Design the front end block of a 17.2 bar air cylinder. The datum is its front face, where a screwed-in rod bearing seats with a 38 mm shoulder. Behind that shoulder the bearing has a 35.45 mm register 2 mm long, an O-ring groove to 5.2 mm and a 1-3/8-16 thread to 12.7 mm; tightening it pulls 11.5 kN. A 25.4 mm rod runs through. At the rear sits a tube of 50.8 mm bore and 55.56 mm outside, sealed by a 47.35 × 1.78 mm O-ring and pressed on with 50 kN by four 7.94 mm tie rods on a 46.74 mm square. A 3/8 NPT hose fitting enters from above. The NFPA outline is 63.5 mm square. Quantity: 300 a year.

The bearing, the port and the tube seat follow one another along the rod, and that sets the depth. I use C45 bar, milled and blackened, 38.1 mm thick.

The bearing fills the first 12.7 mm. The port's axis lies 22.2 mm from the front face, so its 17 mm thread starts 1 mm behind the bearing and leaves 7.4 mm of steel before the tube's seat. It opens into a 36 mm gallery that leaves 5.3 mm round the rod for air.

The bearing's register bore is 35.5 mm, 5 mm deep, and wider than the thread behind it. The bearing's O-ring therefore never crosses the head's thread, and a 30° mouth leads it in. It does pass over the bearing's own thread on the way to its groove, so that thread is taped while the ring goes on.

The rear pilot is 50.7 mm in diameter and 5.56 mm long. Its groove squeezes the tube's O-ring radially, so the flat seat carries the clamping force.

The model, in build123d:

```python
"""Head. Z = 0 is the front face, Z runs to the rear along the rod, and Y points up, to the port."""

from math import radians, tan
from build123d import *

IN = 25.4
BORE = 2 * IN
EDGE = 0.5
LEAD_IN = 0.3
CORNER_R = 0.8
SQUARE = 2.5 * IN
HEAD_T = 1.5 * IN
PILOT_D = BORE - 0.1
PILOT_H = 7 / 32 * IN
PILOT_GROOVE_D = 48.05
PILOT_GROOVE_W = 2.5
PILOT_GROOVE_AT = 1.6  # from the tube's seat
GALLERY_D = 36  # round the rod, under the head's port
PORT_PITCH = IN / 18
PORT_TAPER = 1 / 16  # on the diameter
PORT_GAUGE_D = 0.627 * IN  # the standard's pitch diameter E1, which lies in the face
PORT_THREAD_H = 0.75 * PORT_PITCH  # with crests and roots in the middle of their limits
PORT_D = PORT_GAUGE_D + PORT_THREAD_H
PORT_DRILL = 14.95
PORT_DEPTH = 12.5 * PORT_PITCH  # to the tip of a stock tap: ten full turns, of which a wrench-tight fitting takes seven
HEAD_PORT_AT = 7 / 8 * IN  # from the outer face
TIE_SQUARE = 1.84 * IN
TIE_HOLE = 21 / 64 * IN
HOUSING_THREAD = 1.375 * IN
HOUSING_IN = 0.5 * IN  # length inside the head
REGISTER_D = 35.5  # centres the housing and takes its O-ring
REGISTER_DEPTH = 5
REGISTER_LEAD = 30
REGISTER_LEAD_L = 0.8
TIE_POINTS = [(u * TIE_SQUARE / 2, v * TIE_SQUARE / 2) for u, v in ((-1, 1), (1, 1), (1, -1), (-1, -1))]


def section(*points, plane=Plane.XZ):
    """Half section of a round feature, from (diameter, height) points."""
    with BuildSketch(plane) as sketch:
        with BuildLine():
            Polyline([(d / 2, z) for d, z in points], close=True)
        make_face()
    return sketch.sketch


def ring_section(inner, outer, start, width):
    return section((inner, start), (outer, start), (outer, start + width), (inner, start + width))


def rims(builder, diameter, *heights):
    """The circular edges of that diameter at those heights."""
    circles = builder.edges().filter_by(GeomType.CIRCLE)
    return [e for e in circles if abs(2 * e.radius - diameter) < 1e-3 and any(abs(e.arc_center.Z - z) < 1e-3 for z in heights)]


def end_block(thickness, *seats):
    """A square block with the tie rod holes, and a tube's pilot with its O-ring groove on each of the seats."""
    with BuildPart() as block:
        with BuildSketch():
            RectangleRounded(SQUARE, SQUARE, CORNER_R)
        extrude(amount=thickness)
        chamfer(block.faces().filter_by(Axis.Z).edges(), EDGE)
        with Locations(*TIE_POINTS):
            Hole(TIE_HOLE / 2)
        chamfer(rims(block, TIE_HOLE, 0, thickness), LEAD_IN)
        for seat in seats:
            way = 1 if seat else -1
            revolve(ring_section(0, PILOT_D, seat, way * PILOT_H), Axis.Z)
            revolve(ring_section(PILOT_GROOVE_D, BORE, seat + way * PILOT_GROOVE_AT, way * PILOT_GROOVE_W), Axis.Z, mode=Mode.SUBTRACT)
            chamfer(rims(block, PILOT_D, seat + way * PILOT_H), LEAD_IN)
    return block.part


def port_section(at):
    """A countersunk taper port, drilled from the top face down to the axis."""
    top = SQUARE / 2
    cone = [(PORT_D - PORT_TAPER * depth, top - depth) for depth in (LEAD_IN, PORT_DEPTH)]
    return section((0, top), (PORT_D + 2 * LEAD_IN, top), *cone, (PORT_DRILL, top - PORT_DEPTH), (PORT_DRILL, 0), (0, 0), plane=Plane.XY.offset(at))


with BuildPart() as head:
    add(end_block(HEAD_T, HEAD_T))
    top = HEAD_T + PILOT_H
    mouth = REGISTER_D + 2 * REGISTER_LEAD_L * tan(radians(REGISTER_LEAD))
    revolve(section((0, 0), (mouth, 0), (REGISTER_D, REGISTER_LEAD_L), (REGISTER_D, REGISTER_DEPTH), (HOUSING_THREAD, REGISTER_DEPTH),
                    (HOUSING_THREAD, HOUSING_IN), (GALLERY_D, HOUSING_IN), (GALLERY_D, top), (0, top)), Axis.Z, mode=Mode.SUBTRACT)
    chamfer(rims(head, GALLERY_D, top), LEAD_IN)
    revolve(port_section(HEAD_PORT_AT), Axis((0, 0, HEAD_PORT_AT), (0, 1, 0)), mode=Mode.SUBTRACT)

result = head.part
```
